Please design the upper rail of a welded stand on which a palletizing robot is tested. Four of these rails run round the stand's edge and a fifth crosses its middle; all five fit between flat faces 1,100 mm apart.

From the floor, the deck's underside is at 272 mm. A prop 100 mm square meets the rail from below at mid-length, with its top at 212 mm. The corner posts are 100 mm square.

The robot's load enters the edge rails through 20 mm thick corner plates. These lie against the rail's inner side, directly under the deck, and reach 150 mm from each end. Each brings up to 3.7 kN down. Indoor use; 300 a year.

Between prop and deck there are 60 mm, and the rail must offer a flat side to the corner plates and a flat top to the deck. Rectangular tube does both: S235, 100 wide, 60 high, 3 mm wall, sawn square to 1,100 mm and welded in. Its width is that of posts and prop, so the faces are flush.

From post to prop the clear span is 500 mm. Even with all 3.7 kN at the corner plate's far end, 150 mm from the post, the moment is 3,700 × 150 × 350 / 500 = 389 N m. The tube's section modulus is about 18,200 mm³, which gives 21 MPa.

An open channel of the same height would twist, because the corner plates load it from one side. All five rails are the same cut length, and none has holes.

The model, in FreeCAD:

```python
"""Stand top rail, drawn on end: its length runs along z from one sawn end at z = 0.

In the stand it lies level with y up, and its middle, y = 0, is 242 mm above the floor.
"""

import FreeCAD as App
import Part
from FreeCAD import Vector

STAND_W = 1300
POST = 100
POST_WALL = 3
TOP_RAIL_H = 60
STAND_RAIL_L = STAND_W - 2 * POST


def rounded_bar(w, h, r, length):
    bar = Part.makeBox(w, h, length, Vector(-w / 2, -h / 2, 0))
    corners = [e for e in bar.Edges if e.BoundBox.ZLength > length / 2]
    return bar.makeFillet(r, corners)


def box_section(w, h, wall, r, length):
    outer = rounded_bar(w, h, r, length)
    inner = rounded_bar(w - 2 * wall, h - 2 * wall, r - wall, length)
    return outer.cut(inner)


w = POST
h = TOP_RAIL_H
wall = POST_WALL
length = STAND_RAIL_L

tube = box_section(w, h, wall, 2 * wall, length)

result = tube
Part.show(result)
```
